The two blades of a drone's folding propeller each turn on an upright 8 mm shoulder screw. The hub holds the screws' lower ends; this part is to hold the upper ones. 1,200 a year.

Datum: the rotor's axis, at the top of the washers that lie on the blades.

- The screws stand 35 mm to each side of the axis.
- The washers are plastic, 25 mm across, and need support over their whole face.
- The screws' heads begin 6.0 mm above the datum. Two disc springs, 16 mm across and 1.25 mm high when pressed, go under each head.
- At 4,000 rpm a blade pulls outward with an estimated 3.7 kN. About 1.75 kN of it comes to this part at each screw, in opposite directions.
- The pull comes and goes with every flight.
- Low weight, and balance about the axis. Rain and spray.

Both screws pull outward, so the part is simply a tie between them, and a flat plate does that best. It is laser cut from 4.76 mm 6061. With the springs that fills the 6.0 mm under the heads.

The ends are 26 mm round and so cover the 25 mm washers. Between them the plate narrows to 20 mm, with 8 mm fillets, and a slot of 34 × 7 mm takes out more weight. Beside the slot 13 mm of width remains: 1,750 N over 62 mm² is 28 MPa. That is low enough for a load that returns with every flight. The screws press on their holes with 46 MPa.

A laser's edge is too rough and tapered for a bearing hole, so the two 8.1 mm holes are drilled in a jig, which also keeps them 70 mm apart. The shape is the same on both sides of the axis, so the plate balances itself. Tumbling rounds its edges, and it is anodised.

The part in CadQuery (millimetres):

```python
"""Propeller bridge."""

import cadquery as cq

HUB_W = 28
PIVOT = 35
BRIDGE_T = 4.76
BRIDGE_HOLE = 8.1

pivots = [(-PIVOT, 0), (PIVOT, 0)]

bridge = (
    cq.Workplane("XY")
    .rect(2 * PIVOT, HUB_W - 8)
    .extrude(BRIDGE_T)
    .union(cq.Workplane("XY").pushPoints(pivots).circle(HUB_W / 2 - 1).extrude(BRIDGE_T))
)

# blend the bar into the round ends
bridge = (
    bridge.edges("|Z")
    .edges(cq.selectors.BoxSelector((-PIVOT, -HUB_W, -1), (PIVOT, HUB_W, BRIDGE_T + 1)))
    .fillet(8)
)

bridge = (
    bridge.faces(">Z")
    .workplane(origin=(0, 0, 0))
    .pushPoints(pivots)
    .hole(BRIDGE_HOLE)
    .faces(">Z")
    .workplane(origin=(0, 0, 0))
    .slot2D(34, 7)
    .cutThruAll()
)

result = bridge
```
